- Carries the thumb drive of a hand exoskeleton beside the hand, and lets it be set fore and aft.
- Datum: hand's middle plane x 0 (thumb positive), knuckle line y 0 (wrist positive); mm.
- It lies on a post, x 36 to 46, y 70 to 91, with M3 screws at x 41, y 75 and 86.
- The drive hangs underneath. Its tongue, 4.3 wide, 12.4 long and 1.7 high, points up at x 70.4, and its middle must travel from y 75 to 93. An M4 screw through the tongue clamps it from above.
- A servo and its holder, ahead of the post, reach out to x 53 and back to y 69.3.
- At the post's outer edge the drive's peak gives 0.7 N m of twist and 0.4 N m of bending.
- Quantity: 10 a year. Indoors, handled.

A flat part with one slot and two holes is quickest as a laser-cut sheet. In 2 mm 5052-H32 the neck beside the post is 21.5 mm wide. There 0.7 N m of twist gives about 26 MPa and 0.4 N m of bending about 28 MPa, far below the sheet's yield near 190 MPa. The same thickness takes the 1.7 mm tongue without letting it stand proud, so the clamp's washer bears on the plate.

The slot is 4.5 mm wide and 31.5 mm long. It guides the tongue with 0.2 mm of play and gives it 19 mm of travel. Because the tongue keeps the drive from turning, one screw is enough to clamp it.

The front edge stays at y 69.5 as far as x 55.5, to pass behind the servo. Only beyond that does it run forward to y 61.

The corners have 2.5 mm radii, since hands touch them. The plate is deburred and anodised black.

CAD program (build123d, mm):

```python
"""Thumb plate."""

from math import atan2, degrees, tan
from build123d import *

THUMB_AT = (63.5, 64, 40.5)
THUMB_YAW = 24
CLAMP_Y = 17
THUMB_PLATE_T = 2
THUMB_SLOT = (4.5, 68.5, 100)
THUMB_PLATE = [(36, 69.5), (55.5, 69.5), (56.5, 61), (76.5, 68.5), (78, 84), (76.5, 102), (56, 102), (47, 91), (36, 91)]
POST_X = (36, 46)
POST_SCREWS = (75, 86)


def corner(before, at, after):
    """Where the radius at a corner (u, v, r) starts and ends, the way in, and how far it turns (left is positive)."""
    a, b, c = (Vector(p[0], p[1]) for p in (before, at, after))
    into, out = (b - a).normalized(), (c - b).normalized()
    turn = atan2(into.cross(out).Z, into.dot(out))
    back = at[2] * tan(abs(turn) / 2)
    return b - into * back, b + out * back, into, degrees(turn)


def rounded_outline(points):
    """A polygon of corners (u, v, radius)."""
    corners = [corner(points[k - 1], p, points[(k + 1) % len(points)]) for k, p in enumerate(points)]
    with BuildSketch() as outline:
        with BuildLine():
            for k, (start, end, into, _) in enumerate(corners):
                Line(corners[k - 1][1], start)
                if points[k][2]:
                    TangentArc(start, end, tangent=into)
        make_face()
    return outline.sketch


POST_TOPS = [(sum(POST_X) / 2, y) for y in POST_SCREWS]
THUMB = Pos(THUMB_AT) * Rot(0, 0, -THUMB_YAW)
THUMB_SLOT_X = (THUMB * Pos(0, CLAMP_Y, 0)).position.X

width, y0, y1 = THUMB_SLOT
with BuildPart() as plate:
    with BuildSketch():
        add(rounded_outline([(*p, 2.5) for p in THUMB_PLATE]))
        SlotCenterPoint((THUMB_SLOT_X, (y0 + y1) / 2), (THUMB_SLOT_X, y1 - width / 2), width, mode=Mode.SUBTRACT)
        with Locations(*POST_TOPS):
            Circle(3.4 / 2, mode=Mode.SUBTRACT)
    extrude(amount=THUMB_PLATE_T)

result = plate.part
```
